This is the lower terminal of a variable vacuum capacitor. It closes the vacuum, carries one electrode and bolts to an RF conductor. Sizes are in mm, heights from its lower face.

- Conductor: four M5 screws from below on a 45 circle, at least 4 of thread, 0.8 N m at most.
- Collar: copper tube, 60 outside and 58 inside, lower end at height 4.5, joined vacuum tight.
- Electrode: round-edged copper strip 0.2 thick, standing from 8.7 to 22.7. It forms 25 half circles with radii growing by 0.72 from 7, centred alternately 0.36 to either side of the axis.
- The opposite electrode comes down to 11.2 and needs 2 of clearance.
- Alumina pin: 9.97 across, 7.97 over two flats parallel to the line of those centres, foot at 6.
- It carries 130 A rms at 13.56 MHz, with air below and vacuum above.
- 1,000 a year.

One piece has to seal a vacuum, carry 130 A and place a thin strip exactly. I turn it from oxygen-free copper, which conducts well and suits vacuum brazing, then mill and drill it.

A 57.95 mm spigot, 4.5 mm high, centres the collar for brazing. The strip stands in a 60° vee groove 0.4 mm deep. Its round edge touches both flanks when it is 0.3 mm down, so the groove sets both place and height.

The pin's pocket is 10 x 8 mm and 3 mm deep. Its two straight sides key the pin, and its corners stay open beside the pin's round sides, so no gas is trapped.

The M5 holes are blind, because a through hole would leak. They are drilled 6.5 mm into the 9 mm plate at full diameter. The program draws their ends flat, but the point of a 118° drill, 4.2 mm across, goes 1.3 mm deeper. The groove above takes another 0.4 mm, which leaves 0.8 mm of copper at the tip. That is enough to seal, as the air presses on the end of each hole with only 1.4 N. The thread is 5.2 mm deep. Brazing softens the copper, hence the low torque.

CAD program (build123d, mm):

```python
"""Fixed plate."""

from math import radians, tan
from build123d import *

PITCH = {3: 0.5, 4: 0.7, 5: 0.8, 6: 1, 8: 1}  # by thread size; M8 is the fine thread
EDGE = 0.3  # broken edges
PLAY = 0.05
CERAMIC_Z = 21
REGISTER_H = 1
COLLAR_D, COLLAR_H = 60, 17.5
COLLAR_BORE = 58
LOWER_FOOT_Z = CERAMIC_Z + REGISTER_H
FIXED_RIM, FIXED_ROUND = LOWER_FOOT_Z - COLLAR_H, 1
FIXED_T = 9
FIXED_CIRCLE = 45
TAPPED = {3: (6.3, 7.1), 4: (7.2, 8.6), 5: (6.4, 7.7), 6: (10.5, 12.2)}  # depths of tap and drill
FIXED_TAPPED = (5.2, 6.5)
STRIP_T = 0.2
GAP = 0.52
VEE_H = 0.4
VEE_ANGLE = 60
SPIRAL_R, HALF_TURNS = 7, 25
SPIRAL_STEP = STRIP_T + GAP
SPIRAL_RADII = [SPIRAL_R + k * SPIRAL_STEP for k in range(HALF_TURNS)]
SPIRAL_CENTRES = [Rot(Z=180 * k) * Pos(X=-SPIRAL_STEP / 2) for k in range(HALF_TURNS)]
PIN_D = 10
PIN_FLATS = 8
POCKET_CORNER = 2
FIXED_POCKET = 3
UP = (Align.CENTER, Align.CENTER, Align.MIN)
DOWN = (Align.CENTER, Align.CENTER, Align.MAX)


def rounds(*steps, mode=Mode.ADD):
    """Cylinders on the axis of the piece in hand, each (diameter, from z, to z)."""
    for d, low, high in steps:
        with Locations((0, 0, low)):
            Cylinder(d / 2, high - low, align=UP, mode=mode)


def rims(piece, *circles):
    """The circular edges of a piece, each (diameter, z)."""
    return [e for e in piece.edges().filter_by(GeomType.CIRCLE) for d, z in circles
            if abs(e.radius - d / 2) + abs(e.arc_center.Z - z) < 0.001]


def tapped(size, depths=None):
    """A blind tapped hole, down from each place in hand."""
    thread, drill = depths or TAPPED[size]
    Cylinder(size / 2, thread, align=DOWN, mode=Mode.SUBTRACT)
    Cylinder((size - PITCH[size]) / 2, drill, align=DOWN, mode=Mode.SUBTRACT)


FIXED_HOLES = PolarLocations(FIXED_CIRCLE / 2, 4).locations


def make_spiral(section):
    with BuildPart() as spiral:
        for centre, radius in zip(SPIRAL_CENTRES, SPIRAL_RADII):
            with BuildSketch(centre * Rot(X=90)), Locations((radius, 0)):
                add(section)
            revolve(axis=Axis.Z.located(centre), revolution_arc=180)
    return spiral.part


def make_electrode_seat(pocket):
    """What is cut into a plate, to either side of its face: the spiral's groove and the pin's pocket, whose corners vent it."""
    half = VEE_H * tan(radians(VEE_ANGLE / 2))
    groove = make_spiral(Polygon((0, -VEE_H), (half, 0), (0, VEE_H), (-half, 0)))
    with BuildPart() as seat:
        with BuildSketch():
            RectangleRounded(PIN_D, PIN_FLATS, POCKET_CORNER)
        extrude(amount=pocket, both=True)
        add(groove)
    return seat.part


def make_fixed_blank():
    with BuildPart() as blank:
        rounds((COLLAR_D, 0, FIXED_RIM), (COLLAR_BORE - PLAY, FIXED_RIM, FIXED_T))
        fillet(rims(blank, (COLLAR_D, 0)), FIXED_ROUND)
        chamfer(rims(blank, (COLLAR_D, FIXED_RIM), (COLLAR_BORE - PLAY, FIXED_T)), EDGE)
    return blank.part


seat = make_electrode_seat(FIXED_POCKET)
with BuildPart() as plate:
    add(make_fixed_blank())
    with Locations(Rot(X=180)), Locations(FIXED_HOLES):
        tapped(5, FIXED_TAPPED)
    add(Pos(Z=FIXED_T) * seat, mode=Mode.SUBTRACT)

result = plate.part
```
